- Covers the opening through which a mechanic pours coolant into a machine. It keeps dirt and splashes out; it need not seal.
- Datum: the top of the strainer basket's rim, on which the lid rests. The rim is 64 mm across.
- Neck under the rim: 64 mm outside. It has two opposite beads, each 12 mm long and 0.7 mm proud, centred 4 mm below the datum.
- Flange round the neck: 90 mm across, its face 10 mm below the datum. Three screw heads, 2.4 mm high, stand on it on a 78 mm circle.
- It must stay on when the machine is rolled about, and come off with one oily hand.
- Opened several times a day; coolant and workshop dirt.
- 2,000 a year.

A lid that snaps over two small beads needs to give a little, thousands of times. PP does that, and coolant does not harm it. I injection mould it with walls of about 1.2 mm, thin enough to flex.

Inside the skirt a shallow ridge passes under the beads and overlaps them by 0.4 mm. Even if the whole ring had to stretch, that is 0.4 / 32.3 = 1.2%. With only two short beads the ring goes slightly oval instead, so a finger can lift it. The ridge is low and sloped, so the lid also strips off its mould without moving cores.

The skirt is 7 mm deep and ends in a brim that stands out by 5.7 mm. The brim's underside is 3 mm above the flange, which gives a fingertip an edge to lift, and clears the screw heads by 0.6 mm. The top edge is rounded to 1.5 mm.

The part in CadQuery (millimetres):

```python
"""Filler lid."""

import cadquery as cq

FILLER_D = 64
FILLER_TOP = 11.5
FILLER_BEAD = 0.7
FILLER_BEAD_Z = 8.5
BASKET_RIM = 1
LID_SKIRT, LID_WALL, LID_PLAY, LID_CATCH, LID_BRIM = 7, 1.2, 0.2, 0.4, 7
ROOT_R = 0.6


def turned(*points):
    """A body of revolution about z, from its (radius, z) outline."""
    return cq.Workplane("XZ").polyline(points).close().revolve(360, (0, 0, 0), (0, 1, 0))


def roots(part, *radii):
    """The round inside corners of a moulding, by their radii."""
    return part.edges("%CIRCLE").filter(lambda e: any(abs(e.radius() - radius) < 1e-3 for radius in radii))


crest, z = FILLER_D / 2 + FILLER_BEAD, FILLER_BEAD_Z - FILLER_TOP - BASKET_RIM - 0.9
r = crest + LID_PLAY
lid = turned((0, 0), (r, 0), (r + 0.05, z + 1.1), (crest - LID_CATCH, z), (crest - LID_CATCH, z - 0.4), (r + 0.2, -LID_SKIRT),
             (r + LID_BRIM, -LID_SKIRT), (r + LID_BRIM, LID_WALL - LID_SKIRT), (r + LID_WALL + 0.1, LID_WALL - LID_SKIRT), (r + LID_WALL - 0.05, LID_WALL), (0, LID_WALL))
lid = roots(lid, r, r + LID_WALL + 0.1).fillet(ROOT_R)
lid = lid.edges(">Z").fillet(1.5)

result = lid
```
